- Outer stage of a telescopic arm; it carries a guide wheel that rolls on a sewer's wall.
- Datum: the wheel's upright axle; x outward, y along the sewer, z up from the bar's underside.
- Arm: 19 mm square bore, centred at y = −17. Its end is at x = −13 pushed in; travel 120. Its end collar rises to z = 26.
- An M8 set screw from below, 20 mm inside the arm's end, locks the slide and ends its travel.
- Room inward: to x = −171.
- Wheel: 100 mm across; an 18 mm spacer ring stands on this piece. The tyre starts 10 above that seat, the wheel's middle is 26.5 above it. The M10 axle reaches 28 below it, for a washer of 2 and a nut of 11.5.
- Load: 1 kN along the sewer at the wheel.
- Sewage and grit; set by hand. 60 a year.

Fully out, the axle is 133 mm from the arm's end, so 1 kN bends the bar with 133 N m. An 18 mm solid square fits the 19 mm bore. Less its lock groove it has 940 mm³, which gives 141 MPa. The wheel's middle is 40.5 mm above the bar's, so the load also twists the bar with 40.5 N m: some 52 MPa of shear in the 18 x 14 mm over the groove, and at most 167 MPa together. 6061-T6 yields at about 240 and is light. It is hard-anodised so that it doesn't gall in the arm.

Bar and head are milled in one piece, with no joint at the root. The head rises 5 mm over the bar, to z = 23: the tyre then clears the arm's collar by 7 mm, and the step stops against the arm's end. The head is 12 thick at the axle and cut away beneath for nut and socket.

The set screw runs in a closed groove 9.5 wide and 4 deep, whose inner end is the outward stop. Marks every 10 mm on top let the crew set all arms alike.

The part in OpenSCAD (millimetres):

```openscad
// Left arm extension.

$fn = 96;

INNER = 20;  // square tubes that slide in each other; ASTM A554, cold-formed and not annealed
SLEEVE = 25;
CARRIER = 30;
WALL = 2;
PLAY = (SLEEVE - INNER) / 2 - WALL;  // on each side of a sliding tube
EDGE = 0.5;  // half the chamfer at the bar's tail
SLOT_W = 9.5;  // for a stop of 8
TICK_PITCH = 10;
TICK_W = 1;
TICK_DEPTH = 0.2;
M8 = 8;
CLEAR_M10 = 10.5;  // hole for the bolt
POST_X = 215;
EXTENSION_RANGE = 120;
GUIDE_X = 171;
GUIDE_Y = 171;
CARRIER_X = POST_X - SLEEVE / 2 - CARRIER / 2;
ARM_X = CARRIER_X + PLAY;
ARM_Y = 1;
ARM_END_Y = 158;
ARM_WALL = 3;
ARM_L = ARM_END_Y - ARM_Y;
EXTENSION_LOCK_Y = 138;
EXTENSION = SLEEVE - 2 * (ARM_WALL + PLAY);  // solid square, hard-anodised so that it doesn't gall in the arm
EXTENSION_TAIL = ARM_Y - GUIDE_Y;  // from the axle; pushed in, the shoulder meets the arm's end
EXTENSION_SHOULDER = ARM_END_Y - GUIDE_Y;
EXTENSION_TICKS = [EXTENSION_SHOULDER - TICK_PITCH, floor(EXTENSION_RANGE / TICK_PITCH)];  // outermost, count
LOCK_GROOVE_DEPTH = 4;  // the lock bears on its floor, and its end is the outer stop: the lock must come out three turns to free the extension
LOCK_GROOVE = [
    EXTENSION_LOCK_Y - GUIDE_Y - EXTENSION_RANGE - M8 / 2,
    EXTENSION_LOCK_Y - GUIDE_Y + SLOT_W / 2
];
// the extension's head: round the axle, its thickness, over the bar, where it leaves the bar
LUG_R = 13;
LUG_T = 12;
LUG_RISE = 5;
LUG_ROOT = 8;
LUG_CORNER_R = 4.5;
NUT_ROOM = 12;  // under the head, for a socket
NUT_ROOM_W = 34;
NUT_ROOM_R = 8.5;
LUG_OFFSET = ARM_X - GUIDE_X;
LUG_TOP = EXTENSION + LUG_RISE;
EPS = 0.01;

module round_outer(r) {
    offset(r = r) offset(delta = -r) children();
}

module round_inner(r) {
    offset(r = -r) offset(delta = r) children();
}

// The axle is the origin; the bar runs toward -X, beside it at +Y.
module extension_outline() {
    inner = LUG_OFFSET - EXTENSION / 2;
    outer = LUG_OFFSET + EXTENSION / 2;
    spare = 2 * LUG_CORNER_R;  // cut off again, so that the tail's corners stay square

    difference() {
        round_outer(LUG_CORNER_R)
            round_inner(LUG_CORNER_R)
                polygon([
                    [EXTENSION_TAIL - spare, outer],
                    [EXTENSION_TAIL - spare, inner],
                    [-LUG_ROOT, inner],
                    [-LUG_R, -LUG_R],
                    [LUG_R, -LUG_R],
                    [LUG_R, LUG_R],
                    [-LUG_ROOT, outer]
                ]);
        translate([EXTENSION_TAIL - 2 * spare, inner - 1])
            square([2 * spare, EXTENSION + 2]);
        for (y = [inner, outer])
            translate([EXTENSION_TAIL, y])
                rotate(45)
                    square(2 * EDGE * sqrt(2), center = true);
    }
}

module nut_room() {
    translate([EXTENSION_SHOULDER, NUT_ROOM - NUT_ROOM_W])
        round_outer(NUT_ROOM_R)
            square(NUT_ROOM_W);
}

module lock_groove() {
    hull()
        for (x = [LOCK_GROOVE[0] + SLOT_W / 2, LOCK_GROOVE[1] - SLOT_W / 2])
            translate([x, LUG_OFFSET])
                circle(d = SLOT_W);
}

module arm_extension() {
    difference() {
        linear_extrude(LUG_TOP)
            extension_outline();

        // the bar's top, up to the shoulder
        translate([EXTENSION_SHOULDER - ARM_L - 1, LUG_OFFSET - SLEEVE / 2, EXTENSION])
            cube([ARM_L + 1, SLEEVE, LUG_RISE + 1]);

        translate([0, 0, -EPS])
            linear_extrude(LUG_TOP - LUG_T + EPS)
                nut_room();

        translate([0, 0, -1])
            cylinder(d = CLEAR_M10, h = LUG_TOP + 2);

        translate([0, 0, -EPS])
            linear_extrude(LOCK_GROOVE_DEPTH + EPS)
                lock_groove();

        for (k = [0 : EXTENSION_TICKS[1] - 1])
            translate([
                EXTENSION_TICKS[0] - k * TICK_PITCH - TICK_W / 2,
                LUG_OFFSET - SLEEVE / 2,
                EXTENSION - TICK_DEPTH
            ])
                cube([TICK_W, SLEEVE, TICK_DEPTH + EPS]);
    }
}

mirror([0, 1, 0])
    arm_extension();
```
